The floor pan closes the bottom of an outdoor drone dock's cabinet and carries the units inside. Datum: middle of its underside, mm.

Side walls' inner faces are at x ±252, end walls' at y ±287. M4 screws come through them from outside, 18 up, at y 0 and ±200, and at x ±226. Four feet below take M6 at (±196,±268) and (±236,±268).

Units with M4 threads in their bases stand at (−213.5/−126.5,−167.5/87.5), (140/200,−100/20) and (±150,144/260); a lift tower, also threaded, at (−40,57) and (19,57). A bulkhead is screwed down from above with M4 at (−200/−45/150,−204). An M6 earth bolt sits at (200,−170). Drain pipes of 10 mm, in 14 mm grommets, pass at (−232,124) and (232,−124).

Dock, aircraft and batteries weigh 71 kg, most of it brought in by the walls. Damp air. 3,000 a year.

The pan must join four walls, stand on four feet and give a good earth. I take 3 mm galvanised steel, laser-cut and bent; the zinc resists damp and still conducts under the earth bolt.

Four flanges turn up 30 mm and fill the room between the walls, 504 × 574 mm. The wall screws come from outside, and nobody can hold a nut inside, so the flanges have 5.5 mm holes for M4 press nuts, as have the bulkhead's three places. Units and tower bring their own threads and need only 4.5 mm clearance holes; feet and earth bolt get 6.6 mm.

If each end wall brings in half of 71 kg, 350 N acts 19 mm outside the foot screws, 175 N at each foot. If only the 40 mm of 3 mm sheet between a foot's two screws bears it, that is about 55 MPa; mild steel yields near 200.

The flanges stop 9 mm short of each corner, so that the bends don't run into each other. These gaps need sealant.

The model, in build123d:

```python
"""Floor pan. Its underside lies at z = 50, with its middle on x = y = 0."""

import math
from build123d import *

FRONT, SIDE = Plane.XZ, Plane.YZ  # (x, z) with heights toward -y; (y, z) with heights toward +x
SHEET = 3
CLEAR = {2: 2.4, 3: 3.4, 4: 4.5, 5: 5.5, 6: 6.6, 10: 11}  # clearance holes
PRESS_NUTS = {3: (4.5, 7, 3), 4: (5.5, 8, 3.2), 5: (6.5, 9, 4), 6: (8, 11, 5)}
NUT_HOLE = {d: sizes[0] for d, sizes in PRESS_NUTS.items()}
BASE_X = 285
BASE_Y = 290
FOOT_H = 50
FLANGE = 30
NICHE_X = 255
FOOT_L = 138
FOOT_SCREW_X = 20
FOOT_SCREW_Y = 22
PAN_SCREW_Z = 68
SILL_SCREWS = [(s * 226, PAN_SCREW_Z) for s in (1, -1)]
PAN_SCREWS = [(y, PAN_SCREW_Z) for y in (-200, 0, 200)]
GROMMET = 14
EARTH_AT = (200, -170)
BULKHEAD_Y = -222
BULKHEAD_SCREWS = [(x, BULKHEAD_Y + 18) for x in (-200, -45, 150)]
SUPPLY_AT, SUPPLY = (-170, -40), (127, 295, 41)
BACKUP_AT, BACKUP = (170, -40), (100, 160, 45)
CLIMATE_AT, CLIMATE = (0, 202), (340, 156, 215)
UNIT_SCREW_IN = 20
DRAINS = [(-232, 124), (232, -124)]
PACK_X = -15
RAIL_H = 13
TABLE = (104, 44)
TOWER_Y = TABLE[1] / 2 + RAIL_H
TOWER_SCREWS = [(-25, 22), (34, 22)]


def four(x, y):
    return [(x, y), (-x, y), (-x, -y), (x, -y)]


def outline(points, plane=Plane.XY):
    """A face through corners (x, y) or (x, y, radius)."""
    spots, arcs = [Vector(p[0], p[1]) for p in points], []
    for k, (at, p) in enumerate(zip(spots, points)):
        r = p[2] if len(p) > 2 else 0
        u, v = (spots[k - 1] - at).normalized(), (spots[(k + 1) % len(spots)] - at).normalized()
        half = math.acos(max(-1, min(1, u.dot(v)))) / 2
        arcs.append((at + u * (r / math.tan(half)), at + (u + v).normalized() * (r / math.sin(half) - r), at + v * (r / math.tan(half))) if r else (at,))
    edges = []
    for arc, following in zip(arcs, arcs[1:] + arcs[:1]):
        edges += [Edge.make_three_point_arc(*arc)] if len(arc) == 3 else []
        edges += [Edge.make_line(arc[-1], following[0])] if (arc[-1] - following[0]).length > 1e-6 else []
    face = Face(Wire(edges))
    return plane * (face if face.normal_at().Z > 0 else -face)


def strip(points, t=SHEET):
    """The section of a bent sheet: its one face runs through the points, and its metal lies to their left."""
    spots, near, far = [Vector(*p) for p in points], [], []
    for k, at in enumerate(spots):
        u = (at - spots[k - 1] if k else spots[1] - at).normalized()
        v = (spots[k + 1] - at).normalized() if k + 1 < len(spots) else u
        to, turn = at + Vector(-u.Y - v.Y, u.X + v.X) * (t / (1 + u.dot(v))), u.cross(v).Z
        outer, inner = (0, 0) if abs(turn) < 1e-9 else (2 * t, t) if turn > 0 else (t, 2 * t)
        near.append((at.X, at.Y, outer))
        far.append((to.X, to.Y, inner))
    return near + far[::-1]


def seat(at, up, x=None):
    """The place of a piece whose z points along up."""
    return Location(Plane(at, x_dir=x, z_dir=up))


def seats(spots, z, plane=Plane.XY, way=1):
    """The places of holes on that plane at height z, with their axes square to it."""
    return [seat(plane.from_local_coords((x, y, z)), plane.z_dir * way) for x, y in spots]


def moved(spots, x, y):
    return [(p[0] + x, p[1] + y, *p[2:]) for p in spots]


def unit_screws(at, size):
    return moved(four(size[0] / 2 - UNIT_SCREW_IN, size[1] / 2 - UNIT_SCREW_IN), *at)


FOOT_AT = [(s * (BASE_X - FOOT_L / 2), t * BASE_Y) for t in (-1, 1) for s in (-1, 1)]
FOOT_SCREWS = [(x + s * FOOT_SCREW_X, y - math.copysign(FOOT_SCREW_Y, y)) for x, y in FOOT_AT for s in (1, -1)]
UNIT_SCREWS = unit_screws(SUPPLY_AT, SUPPLY) + unit_screws(BACKUP_AT, BACKUP) + unit_screws(CLIMATE_AT, CLIMATE)
INNER_Y = BASE_Y - SHEET

x, top = NICHE_X - SHEET, FOOT_H + FLANGE
with BuildPart() as pan:
    extrude(outline(strip([(-x, top), (-x, FOOT_H), (x, FOOT_H), (x, top)]), FRONT), INNER_Y - 3 * SHEET, both=True)
    extrude(outline(strip([(-INNER_Y, top), (-INNER_Y, FOOT_H), (INNER_Y, FOOT_H), (INNER_Y, top)]), SIDE), x - 3 * SHEET, both=True)
    with Locations(*seats(FOOT_SCREWS, FOOT_H) + seats([EARTH_AT], FOOT_H)):
        Hole(CLEAR[6] / 2, SHEET)
    for spots, d in ((UNIT_SCREWS + moved(TOWER_SCREWS, PACK_X, TOWER_Y), CLEAR[4]), (DRAINS, GROMMET)):
        with Locations(*seats(spots, FOOT_H)):
            Hole(d / 2, SHEET)
    with Locations(*seats(BULKHEAD_SCREWS, FOOT_H),
                   *[place for s in (1, -1) for place in seats(PAN_SCREWS, s * x, SIDE) + seats(SILL_SCREWS, s * INNER_Y, FRONT)]):
        Hole(NUT_HOLE[4] / 2, SHEET)

result = pan.part
```
